- First barrier against dirt on a bearing: it turns with the inner ring, throws off water and dust, and shields a rubber seal.
- Yearly need: 40,000.
- Positions are measured outward from the ball plane.
- Inner ring: ground land of 68.7 mm diameter, free up to 21.2 mm. Threaded holes begin at 21.7 mm on one side.
- Outer ring, stationary: end face at 16 mm, with a recess that widens from 97 mm diameter at 14.6 mm to 98.6 mm at the face. A narrow gap is wanted here.
- Rubber seal: reaches out to 14.6 mm and must not be touched.
- Up to 1,500 rpm either way; it must not slip or walk off.
- Outdoors, wet and dusty.

A thin disc with a sleeve needs no fastener. I blank a ring from 0.6 mm DC01, press its step and draw the hole up into the sleeve, then blacken it.

The sleeve's bore is 68.6 mm, 0.1 mm tight on the land. A second hit sizes it to ±0.05 mm, because the grip depends on that fit. It ends at 21 mm, short of the threaded holes, and keeps 2.9 mm of straight grip after the bend.

The rim is 97 mm across and lies from 15.4 to 16 mm, inside the mouth of the outer ring's recess and flush with its face. The gap there is about 0.4 mm at its nearest, so dirt has to pass a narrow turning slit. Inward, the rim stays 0.8 mm off the rubber. Between rim and sleeve the disc steps 1.2 mm outward.

CAD program (OpenSCAD, mm):

```openscad
// Flinger.

$fn = 240;

land = 68.7;
seal_recess = 97;
flinger_rim = 15.4;
flinger_face = 16.6;
flinger_end = 21;
flinger_step = [86, 82];
flinger_sheet = 0.6;
flinger_bend = 0.9;
flinger_bore = land - 0.1;
flinger_corners = [
    [seal_recess / 2, flinger_rim],
    [flinger_step[0] / 2, flinger_rim],
    [flinger_step[1] / 2, flinger_face],
    [flinger_bore / 2, flinger_face],
    [flinger_bore / 2, flinger_end]
];
radius = flinger_bend + flinger_sheet;
thickness = flinger_sheet;
bend_steps = 24;

function unit(v) = v / norm(v);

// Point at distance d to the right of p, looking from a to b
function beside(p, a, b, d) =
    let (u = unit(b - a)) p + d * [u[1], -u[0]];

// Arc that rounds corner b between a and c, shifted d to the right
function bend(a, b, c, d) =
    let (
        u = unit(a - b),
        v = unit(c - b),
        half = acos(u * v) / 2,
        centre = b + unit(u + v) * radius / sin(half),
        first = b + u * radius / tan(half) - centre,
        turn = sign(cross(b - a, c - b)),
        start = atan2(first[1], first[0]),
        sweep = turn * (180 - 2 * half),
        r = radius + turn * d
    )
    [for (i = [0 : bend_steps])
        let (angle = start + sweep * i / bend_steps)
        centre + r * [cos(angle), sin(angle)]];

// Polyline with rounded corners, shifted d to the right
function skin(p, d) =
    let (n = len(p))
    concat(
        [beside(p[0], p[0], p[1], d)],
        [for (i = [1 : n - 2]) each bend(p[i - 1], p[i], p[i + 1], d)],
        [beside(p[n - 1], p[n - 2], p[n - 1], d)]
    );

module sheet(corners) {
    lower = skin(corners, 0);
    upper = skin(corners, thickness);
    rotate_extrude()
        polygon(concat(lower, [for (i = [len(upper) - 1 : -1 : 0]) upper[i]]));
}

sheet(flinger_corners);
```
